Needle valves on a vacuum oven's sides shut off the pump and admit air slowly. This is their body. Distances run outward from the cabinet's face, along the port's axis.

- Port: female 1/4 NPT, mouth at -4 mm, usually tight after 10 mm. A 0.9 mm trim disc lies on the face.
- The hose barb must point to the back, so allow three more turns of 1.41 mm.
- Barb: spigot 7.9 x 3 mm, collar 10 mm, bore 4.5 mm; permanent, vacuum-tight joint. It takes 1/4 inch vacuum hose, usually 16 mm outside.
- Stem: 5 mm, with an M8 x 1 thread 8 mm long and a cone from 3 to 5 mm. It lifts 6 mm.
- Stem seal: 1 mm washer, 3 mm packing, 2.5 mm follower, all for a 9 mm bore, pressed by an M12 x 1 nut that must take up wear.
- Passage: at least 2 mm when open; tight at 1 mbar when shut.
- Air, water vapour, nitrogen; about 60 °C, to be tested.
- 800 a year.

The body has to join a pipe thread, a seat, a stem thread and a side outlet without leaks, so I make it in one piece. Brass C360 cuts cleanly, takes silver braze for the barb and bears these gases. Nothing is wider than the 16 mm square, so it can be turned from square bar and milled for the outlet.

The shank reaches 14 mm inward: 4 mm to the port's mouth and 10 mm into its thread. The square starts 9 mm off the cabinet. For the square and the barb's collar alone 6 mm would do, with the outlet's axis at 11 mm: after three more turns both would still clear the disc by 6 - 4.2 - 0.9 = 0.9 mm. The hose would not: stretched over the barb it is about 16.4 mm across, so its axis must lie at 8.2 + 0.9 + 4.2 = 13.3 mm or more, and 11 mm would miss that by 2.3 mm. So I put the outlet's axis at 14 mm. The hose then clears the disc by 14 - 13.3 = 0.7 mm, and the square and the collar clear it by 9 - 4.2 - 0.9 = 3.9 mm.

A 4 mm orifice ends in a sharp edge, on which the stem's cone seals. The stem's thread is cut 15 mm long, enough for 8 mm of engagement plus 6 mm of lift.

The packing bore is 5 mm deep for a 6.5 mm stack. The follower stands 1.5 mm proud, which the nut can take up.

The model, in FreeCAD:

```python
"""Valve body. Angle pattern, with a 1/4 NPT shank; the side port looks along +x. Origin: the cabinet's outer face."""

import FreeCAD as App
import Part
from FreeCAD import Vector

NPT_D = 13.72
EDGE, POINT = 0.5, 0.6  # chamfer of turned ends, and the height of a drill's point over its radius
PORT_SUNK, NPT_TIGHT = 4, 10  # the couplings' mouths under the cabinet's faces, and a pipe thread's usual depth when tight
VALVE_SQUARE, VALVE_BLOCK_H, VALVE_NECK_D, VALVE_NECK_H = 16, 24, 15, 30
VALVE_FOOT_H = 9  # the square stands off, so that the taper can go three turns deeper to seal and to point the barb, and the hose still clears the trim disc
VALVE_SHANK, VALVE_INLET, VALVE_INLET_H, ORIFICE, VALVE_SEAT_H = PORT_SUNK + NPT_TIGHT, 6, 5, 4, 9
VALVE_ROOM_D = 7
STEM_THREAD_D = 8
VALVE_THREAD_H = 18
BONNET_D, BONNET_H = 12, 38
THREAD_EDGE = 0.7
UNDERCUT_W = 2
BONNET_UNDERCUT_D = 10.6
PACKING_D = 9
PACKING_H = 33
BARB_H = 14
BARB_BORE = 4.5
BARB_SOCKET_D = 8
BARB_SOCKET = 3.5


def half_section(*points):
    """Radii and heights of a round piece, to revolve about z."""
    corners = [Vector(r, 0, z) for r, z in points]
    return Part.Face(Part.makePolygon(corners + corners[:1]))


def chamfered_end(d, height, way, edge=EDGE):
    """Radii and heights of a round piece's end, from its face at that height upward (1) or downward (-1)."""
    return [(d / 2 - edge, height), (d / 2, height + way * edge)]


VALVE_SHANK_PROFILE = [*chamfered_end(NPT_D, -VALVE_SHANK, 1, 1), (NPT_D / 2, VALVE_FOOT_H)]
BONNET_PROFILE = [*chamfered_end(BONNET_D, BONNET_H, -1, THREAD_EDGE), (BONNET_D / 2, VALVE_NECK_H), (VALVE_NECK_D / 2, VALVE_NECK_H), (VALVE_NECK_D / 2, VALVE_BLOCK_H)]


def washer(bore, outside, thick):
    return Part.makeCylinder(outside / 2, thick).cut(Part.makeCylinder(bore / 2, thick))


body = Part.makeBox(VALVE_SQUARE, VALVE_SQUARE, VALVE_BLOCK_H - VALVE_FOOT_H, Vector(-VALVE_SQUARE / 2, -VALVE_SQUARE / 2, VALVE_FOOT_H))
turned = half_section((0, -VALVE_SHANK), *VALVE_SHANK_PROFILE, *BONNET_PROFILE[::-1], (0, BONNET_H))
body = body.fuse(turned.revolve(Vector(0, 0, 0), Vector(0, 0, 1), 360)).removeSplitter()
body = body.cut(washer(BONNET_UNDERCUT_D, VALVE_NECK_D, UNDERCUT_W).translated(Vector(0, 0, VALVE_NECK_H)))
body = body.cut(Part.makeCylinder(VALVE_INLET / 2, VALVE_SHANK + VALVE_INLET_H, Vector(0, 0, -VALVE_SHANK)))
body = body.cut(Part.makeCone(VALVE_INLET / 2, 0, POINT * VALVE_INLET / 2, Vector(0, 0, VALVE_INLET_H)))
body = body.cut(Part.makeCylinder(ORIFICE / 2, VALVE_SHANK + BONNET_H, Vector(0, 0, -VALVE_SHANK)))
for d, floor in ((VALVE_ROOM_D, VALVE_SEAT_H), (STEM_THREAD_D, VALVE_THREAD_H), (PACKING_D, PACKING_H)):
    body = body.cut(Part.makeCylinder(d / 2, BONNET_H - floor, Vector(0, 0, floor)))
for d, depth in ((BARB_BORE, VALVE_SQUARE / 2), (BARB_SOCKET_D, BARB_SOCKET)):
    body = body.cut(Part.makeCylinder(d / 2, depth, Vector(VALVE_SQUARE / 2, 0, BARB_H), Vector(-1, 0, 0)))

result = body.removeSplitter()
Part.show(result)
```
